The arm of a filling machine is a flat welded frame of two horizontal 40 x 40 x 4 mm box tubes, one above the other, with their centre lines 300 mm apart. Its free end needs a member that joins them; the ends of the two tubes may be cut to suit. A nozzle carriage runs along the frame and a control panel hangs from the upper corner, which together bend each corner joint with up to 75 N·m. The arm works above open containers in a wet room and is washed down, so no tube end may stay open. Forty a year.

Two corners at 75 N·m each and no open ends: a mitred frame answers both. The upright is the same 40 x 40 x 4 tube as the horizontals, in stainless 304, with a 45° saw cut at each end. It measures 340 mm along its outer side, 260 mm along its inner side and 300 mm between the corner points.

A square-cut upright set between the tubes would be simpler to saw, but would leave two open ends that need caps and more weld. With mitres, the tubes close each other.

The section modulus is about 5900 mm³ after the round corners, so 75 N·m gives some 13 MPa. That leaves ample room for the weld's weaker zone. The flat outer face ends level with the corners, and nothing on it can hold liquid.

The model, in OpenSCAD:

```openscad
// Tip upright.

$fn = 96;

WALL = 4;  // all box tube
TUBE_R = 5;
SLIM = 40;
KNUCKLE_GAP = 300;

module rounded_rectangle(w, h, r) {
    offset(r = r)
        square([w - 2 * r, h - 2 * r], center = true);
}

// Box tube along x, w wide and h high; the end cuts lean about y by start and end degrees.
module box_tube(w, h, length, start = 0, end = 0) {
    a = tan(start) * h / 2;
    b = tan(end) * h / 2;
    intersection() {
        translate([-h, 0, 0])
            rotate([90, 0, 90])
                linear_extrude(height = length + 2 * h)
                    difference() {
                        rounded_rectangle(w, h, TUBE_R);
                        rounded_rectangle(w - 2 * WALL, h - 2 * WALL, TUBE_R - WALL);
                    }
        rotate([90, 0, 0])
            linear_extrude(height = 2 * w, center = true)
                polygon([
                    [-2 * a, -h],
                    [length - 2 * b, -h],
                    [length + 2 * b, h],
                    [2 * a, h]
                ]);
    }
}

box_tube(SLIM, SLIM, KNUCKLE_GAP, -45, 45);
```
